A rack vehicle raises a pallet 1,000 mm deep on two long members; design one of them, 300 a year. Each carries 750 kg, at worst all at its middle. Measure x outward and y along it from its centre. Below, two plates 90 x 98 mm, centred at y ±340, push it up and take four M8 screws each on a 68 x 76 pattern. A stiffener 50 wide, 25 deep and 536 long lies beneath it at x -13, with guide posts that take M8 screws at y ±238. On top lies a 2 mm tread plate, held by M4 screws. Lifting eyes with 30 mm collars must pass through at x -21, y ±475; each sits on a fixed boss 35 mm across, which reaches to 2 mm below the member's top when the member is down. The vehicle's walls begin at x +66 and cover seats at x -112. Splinters and dust are normal.

The pallet is 1,000 mm deep, so an 1,100 mm bar supports it with 50 mm to spare at each end. At 116 mm wide it stays 8 mm off the walls.

The thickness is settled where the plate is alone, between the stiffener's end at y 268 and the pushing plate's edge at 291. With 750 kg at the middle, each support gives 3.68 kN: 3,680 x 72 / (116 x 12² / 6) = 95 MPa. At 10 mm it would be 137, which is high beside the end of a weld that is loaded on every trip, so I take 12 mm in S355.

All M8 screws are countersunk to 18 mm, because the tread must lie flat on top. Six tapped M4 holes hold it. Two 42 mm openings let the eye collars through with 6 mm all round, and their bosses with 3.5 mm. There are also a 22 mm hole over each pushing plate and clipped corners of 28 x 37 mm.

Outline and openings are laser-cut, the screw holes drilled in a jig, and the bar is zinc plated once the stiffener is welded on.

CAD program (build123d, mm):

```python
"""Lifting bar."""

import math
from collections import namedtuple
from build123d import *

TRACK_AT, BAR_X = (256, 475), 277
LIFT_AT, POST_Y = (264, 340), 238
BAR_W = 116
BAR_L = 1100
BAR_T = 12
BAR_CLIP = (28, 37)
BAR_BOLTS, EYE_HOLE, ROD_HOLE, TREAD_SCREWS = (68, 76), 42, 22, [(30, 528), (30, -528), (49, 0)]
COARSE = {3: 0.5, 4: 0.7, 5: 0.8, 6: 1, 8: 1.25, 10: 1.5, 12: 1.75}
SIDES = (-1, 1)
CORNERS = [(sx, sy) for sy in SIDES for sx in SIDES]
Drilled = namedtuple("Drilled", "at along d depth pitch blind sink reamed", defaults=(0, False, 0, False))


def grid(across, along, at=(0, 0)):
    """The corners of a rectangle; a side of 0 leaves a pair."""
    return sorted({(at[0] + sx * across / 2, at[1] + sy * along / 2) for sx, sy in CORNERS})


def both(points):
    """The points and their mirror images across x = 0."""
    return [*points, *((-p[0], *p[1:]) for p in reversed(points))]


def through(points, d, t, top=None, sink=0, reamed=False):
    return [Drilled((*p, t if top is None else top), (0, 0, -1), d, t, sink=sink, reamed=reamed) for p in points]


def tapped(points, d, t, top=None, pitch=0):
    return [Drilled((*p, t if top is None else top), (0, 0, -1), d, t, pitch or COARSE[d]) for p in points]


def pilot(hole):
    """The drill that goes before a tap or a reamer, and how far it runs on in a blind hole."""
    return (hole.d - 0.2, 0.5) if hole.reamed else (round(hole.d - hole.pitch + 0.001, 1), 3 * hole.pitch)


def drill(holes):
    """Cuts the holes; threads are plain, at the major diameter, and a blind one ends in its drill's point."""
    tools = []
    for h in holes:
        r = h.d / 2
        mouth = [(h.sink / 2, 0), (r, h.sink / 2 - r)] if h.sink else [(r, 0)]
        floor = [(0, h.depth)]
        if h.blind:
            core, deep = pilot(h)[0] / 2, h.depth + pilot(h)[1]
            floor = [(core, h.depth), (core, deep), (0, deep + core / math.tan(math.radians(59)))]
        tools.append(Plane(h.at, z_dir=h.along).location * Solid.revolve(section([(0, 0), *mouth, (r, h.depth), *floor]), 360, Axis.Z))
    add(tools, mode=Mode.SUBTRACT)


def section(points):
    return Face(Wire.make_polygon([(r, 0, z) for r, z in points]))


BAR_EDGE = both([(BAR_W / 2 - BAR_CLIP[0], -BAR_L / 2), (BAR_W / 2, BAR_CLIP[1] - BAR_L / 2), (BAR_W / 2, BAR_L / 2 - BAR_CLIP[1]),
                 (BAR_W / 2 - BAR_CLIP[0], BAR_L / 2)])
BAR_SCREWS = [p for s in SIDES for p in grid(*BAR_BOLTS, (0, s * LIFT_AT[1]))]
BAR_OPENINGS = [*(((TRACK_AT[0] - BAR_X, s * TRACK_AT[1]), EYE_HOLE) for s in SIDES), *(((0, s * LIFT_AT[1]), ROD_HOLE) for s in SIDES)]
LIFT_LINE = LIFT_AT[0] - BAR_X
POSTS = grid(0, 2 * POST_Y, (LIFT_LINE, 0))
BAR_HOLES = [*through(BAR_SCREWS + POSTS, 9, BAR_T, sink=18), *(h._replace(sink=5.4) for h in tapped(both(TREAD_SCREWS), 4, BAR_T))]

with BuildPart() as bar:
    with BuildSketch():
        Polygon(*BAR_EDGE, align=None)
        for at, d in BAR_OPENINGS:
            with Locations(at):
                Circle(d / 2, mode=Mode.SUBTRACT)
    extrude(amount=BAR_T)
    drill(BAR_HOLES)

result = bar.part
```
